Inside the plastic head of a ride-on truck's steering tiller, one steel part must link the grips to the steering shaft. Origin: the shaft's axis at the foot of its hub; x toward the rider, z up.

- The hub is 42 mm across, with a 25 mm bore for the shaft, and its top face is at z = 40. A cable comes up through the shaft's 12 mm bore and has to get out sideways.
- Two 22 mm bars, which carry the grips on both sides, cross at (30, 84) and (117, 114).
- The thumb throttle is fixed by a 22 mm threaded stud at (73.5, 99).
- Two 14 mm posts for the plastic shells cross at (5, 72) and (90, 124).

Keep below z = 145. The worst load is a rider leaning with 300 N on one grip, 150 mm off the middle plane. 200 a year.

Everything crosses the middle plane at a right angle, so a single flat plate on that plane can hold it all. Laser cutting places all the holes in one go, and bars and posts are then welded into them with 0.3 mm of play.

The plate is weakest at its foot, where a slot 14 mm wide and 15 high lets the cable out. That leaves 28 mm of the plate's width, but the hub's bore takes 25 of its 42 mm, so only 17 stand on the hub's steel. A rider leaning on one grip bends it the thin way with 300 N × 150 mm = 45 N m. At 12 mm thick that is 110 MPa on those 17 mm, still comfortable for S355.

Above the foot the outline wraps both grip bars with a radius of 24 mm, which leaves about 13 mm of steel between the edge and each bar or the throttle's hole. Round the lighter shell posts nearly 8 mm is enough. The foot widens toward the first grip bar, where the load comes in.

CAD program (FreeCAD, mm):

```python
"""Tiller spine."""

from math import cos, radians, sin

import FreeCAD as App
import Part
from FreeCAD import Vector

CLEAR = {4: 4.5, 5: 5.5, 6: 6.6, 8: 9, 10: 11, 12: 13.5, 16: 16.5, 22: 22.5, 40: 40.5}  # holes that a thread passes
EAR_R = 24
TILLER_SEAT = 40
TILLER_HUB_D = 42
SPINE_T = 12
PEG_D = 22
GRIP_R = 46
GRIP_LEAN = 19
GRIP_ROOTS = [(30 + k * GRIP_R * cos(radians(GRIP_LEAN)), 84 + k * GRIP_R * sin(radians(GRIP_LEAN))) for k in (0, 2)]
THROTTLE = tuple(sum(pair) / 2 for pair in zip(*GRIP_ROOTS))  # a butterfly inside each grip, under the thumb
TILLER_WAY = 12  # the head's lead runs down through the shaft
NECK_POST, HEAD_POST = (5, 72, 41), (90, 124, 50)  # x, z, half length: each shell is screwed to both, in a recess
SHELL_POST_D = 14


def outline(*corners):
    """A plate with a polygon (x, z) for its outline."""
    points = [Vector(x, -SPINE_T / 2, z) for x, z in corners]
    return Part.Face(Part.makePolygon(points + points[:1])).extrude(Vector(0, SPINE_T, 0))


def lever(a, b, r):
    """A plate that wraps two circles of radius r, at a and b (x, z)."""
    a, b = (Vector(x, -SPINE_T / 2, z) for x, z in (a, b))
    along = (b - a).normalize() * r
    across = Vector(-along.z, 0, along.x)
    wire = Part.Wire([
        Part.LineSegment(a - across, b - across).toShape(),
        Part.Arc(b - across, b + along, b + across).toShape(),
        Part.LineSegment(b + across, a + across).toShape(),
        Part.Arc(a + across, a - along, a - across).toShape(),
    ])
    return Part.Face(wire).extrude(Vector(0, SPINE_T, 0))


def window(x0, x1, z0, z1, r):
    """A block with rounded corners, to cut a window."""
    block = Part.makeBox(x1 - x0, SPINE_T, z1 - z0, Vector(x0, -SPINE_T / 2, z0))
    return block.makeFillet(r, [e for e in block.Edges if e.BoundBox.YLength > SPINE_T / 2])


def discs(r, *places):
    """Round discs as thick as the spine."""
    return [Part.makeCylinder(r, SPINE_T, Vector(x, -SPINE_T / 2, z), Vector(0, 1, 0)) for x, z in places]


(x0, z0), (x1, z1), foot = *GRIP_ROOTS, TILLER_HUB_D / 2
spine = lever((x0, z0), (x1, z1), EAR_R)
spine = spine.multiFuse([
    outline((-foot, TILLER_SEAT), (foot, TILLER_SEAT), (x0 + 30, z0), (x0 - 12, z0 + 12), (-foot, TILLER_SEAT + 30)),
    *discs(SHELL_POST_D + 1, NECK_POST[:2], HEAD_POST[:2]),
]).removeSplitter()

cuts = [
    *discs((SHELL_POST_D + 0.3) / 2, NECK_POST[:2], HEAD_POST[:2]),
    *discs((PEG_D + 0.3) / 2, *GRIP_ROOTS),
    *discs(CLEAR[22] / 2, THROTTLE),
    window(-TILLER_WAY / 2 - 1, TILLER_WAY / 2 + 1, 0, TILLER_SEAT + 15, 4),
]
for tool in cuts:
    spine = spine.cut(tool)

result = spine.removeSplitter()
Part.show(result)
```
